- Keeps carton dust and cleaning water out of a cable housing, between an upright cast face and a flat screwed steel cover.
- Datum: the centre of the housing's rectangular opening, 320 × 130 mm with 8 mm corner radii.
- Around the opening runs a step, 8 mm wide and 4 mm deep and open toward the inside. Its outer edge measures 336 × 146 mm with 16 mm corners.
- The cover must end up metal to metal on the cast face, held by eight M6 screws outside the step.
- The cover comes off for service, and the seal should then stay in one piece.
- No pressure; indoor temperatures.
- 100 a year.

Since the cover stops on metal, the step's depth sets the squeeze, and the seal only has to be soft, watertight and thicker than 4 mm. Closed-cell EPDM foam sheet of 6 mm is pressed by 2 mm, a third of its height. That takes up an uneven cast surface without bowing the cover. Open-cell foam would soak up the cleaning water and let it through.

The frame is cut in one piece, so there is no joint to leak and it stays whole when the cover comes off. On the upright face a loose frame would sag out of the step, so the sheet has adhesive on one side, which holds the frame to the step's floor. Laser cutting needs no die, which suits 100 a year.

Its inner edge follows the opening, 320 × 130 mm. The outer edge is 334 × 144 mm, which makes the band 7 mm wide in the 8 mm step. The free millimetre lets the frame go in easily and gives the squeezed foam somewhere to go. The outer corners are rounded to 15 mm to follow the step.

The model, in build123d:

```python
"""Panel gasket."""

from build123d import *

TAP_DRILL = {3: 2.5, 4: 3.3, 5: 4.2, 6: 5, 8: 6.8, 10: 8.5, 12: 10.2, 16: 14, 20: 17.5}


def drill_size(holes):
    return holes.d if not holes.thread else holes.d - holes.pitch if holes.pitch else TAP_DRILL[holes.d]


LEAD_IN = 1
PANEL = (380, 190)
PANEL_RIM = 30
FOAM_T = 6
REBATE_W = 8


def outline(corners):
    """A polygon; a corner's third number is its radius, or with a minus its bevel."""
    with BuildSketch() as sketch:
        Polygon(*[c[:2] for c in corners], align=None)
        for x, y, size in (c for c in corners if len(c) > 2):
            (fillet if size > 0 else chamfer)(sketch.vertices().sort_by_distance((x, y, 0))[0], abs(size))
    face = sketch.face()
    return face if face.normal_at().Z > 0 else -face


def oblong(x0, x1, y0, y1, radius=0):
    return outline([(x, y, radius) if radius else (x, y) for x, y in ((x0, y0), (x1, y0), (x1, y1), (x0, y1))])


def spin(profile, at=Location(), mode=Mode.ADD):
    """Revolves a profile of (r, z) about the z of `at`."""
    revolve(at * (Plane.XZ * outline(profile)), Axis(at), mode=mode)


def facing(spot, out):
    """The place at a spot whose z points along `out`."""
    return Plane(spot, z_dir=out).location


def drill(*groups):
    for holes in groups:
        with Locations(*[facing(spot, holes.out) for spot in holes.spots]):
            if holes.thread:
                Hole(holes.d / 2, holes.thread)
            if holes.sink:
                CounterSinkHole(holes.d / 2, holes.sink / 2, holes.depth, 90)
            elif holes.depth > holes.thread:
                Hole(drill_size(holes) / 2, holes.depth)


def machine(*seats):
    for seat in seats:
        r, top = seat.outer / 2, seat.height + 0.5
        wall = [(r, seat.mouth - LEAD_IN), (r + LEAD_IN, seat.mouth), (r + LEAD_IN, top)] if seat.mouth else [(r, top)]
        for spot in seat.spots:
            spin([(seat.inner / 2, 0), (r, 0), *wall, (seat.inner / 2, top)], facing(spot, seat.out), Mode.SUBTRACT)


def plate(face, thickness, holes=(), seats=()):
    with BuildPart() as part:
        extrude(face, thickness)
        machine(*seats)
        drill(*holes)
    return part.part


def pierced(face, *openings):
    with BuildSketch() as sketch:
        add(face)
        add(list(openings), mode=Mode.SUBTRACT)
    return sketch.face()


def centred(size, inset=0, radius=8):
    return oblong(inset - size[0] / 2, size[0] / 2 - inset, inset - size[1] / 2, size[1] / 2 - inset, radius)


size = PANEL
rim = PANEL_RIM

result = plate(pierced(centred(size, rim - REBATE_W + 1, 7 + REBATE_W), centred(size, rim)), FOAM_T)
```
